This is the floor for four battery packs in a dry sphere that has to float, so every 100 g counts. Datum: the sphere's axis at the tray's level, angles from x.

Four posts carry it from below, at radius 97 and 0, 90, 180 and 270°, with M6 screws from above. Eight pack posts with M6 studs stand on it at radius 142, every 45° from 22.5°; they also carry the floor above. Packs sit only on those at −22.5, 22.5, 67.5 and 112.5°. A pack is 101 in diameter and weighs 0.64 kg.

A sensor swings up through the middle and needs a radius of 68, and leads pass beside it. The sphere's wall is at radius 235. Twenty a year.

A flat plate does all of this, so it is one laser-cut sheet of aluminium 5052-H32, 4 thick, with no bends and no threads.

The basic ring runs from 176 to 308 in diameter. The opening leaves 20 round the sensor's sweep for leads, and nearly 6 of metal inside the holes for the lower posts. The outside takes in all eight pack posts.

Packs reach further out than the ring, to a radius of 192.5. Rather than enlarge it all round, I add a lobe of 104 in diameter under each of the four packs, 1.5 wider than the pack on every side. Against a full disc of 388 that saves about 0.3 kg, or 3 N of lift. The inner corners where lobes meet the ring are rounded to 6. All twelve holes are 6.6.

The part in CadQuery (millimetres):

```python
"""Battery tray."""

import math
import cadquery as cq

TRAY_POST_R = 97
TRAY_ID, TRAY_OD, TRAY_T, TRAY_LOBE_D, LOBE_CORNER = 176, 308, 4, 104, 6  # the tray reaches out only where a pack stands
PACKS = 8
PACK_R = 142
POST_ANGLES = [360 / PACKS * (k + 0.5) for k in range(PACKS)]
LOW_PACKS = POST_ANGLES[:3]
RELEASE_PACK = POST_ANGLES[7]
CLEARANCE = {1.6: 1.8, 2.5: 2.9, 3: 3.4, 4: 4.5, 5: 5.5, 6: 6.6, 8: 9, 10: 11, 12: 13}


def polar(r, angle):
    return r * math.cos(math.radians(angle)), r * math.sin(math.radians(angle))


def circle_of(r, count, first=0):
    return [polar(r, first + 360 * k / count) for k in range(count)]


TRAY_POSTS = circle_of(TRAY_POST_R, 4)
PACK_POSTS = [polar(PACK_R, a) for a in POST_ANGLES]
outside = TRAY_OD
inside = TRAY_ID
thickness = TRAY_T
holes = TRAY_POSTS + PACK_POSTS
lobe = TRAY_LOBE_D
packs = [polar(PACK_R, a) for a in [RELEASE_PACK, *LOW_PACKS]]


def lobe_corner(edge):
    """True for an upright edge where a lobe meets the outside of the ring."""
    c = edge.Center()
    return (abs(math.hypot(c.x, c.y) - outside / 2) < 0.01
            and any(abs(math.dist((c.x, c.y), p) - lobe / 2) < 0.01 for p in packs))


ring = (
    cq.Workplane("XY")
    .circle(outside / 2)
    .circle(inside / 2)
    .extrude(thickness)
    .union(cq.Workplane("XY").pushPoints(packs).circle(lobe / 2).extrude(thickness))
)
ring = ring.edges("|Z").filter(lobe_corner).fillet(LOBE_CORNER)
ring = ring.cut(cq.Workplane("XY").pushPoints(holes).circle(CLEARANCE[6] / 2).extrude(thickness))

result = ring
```
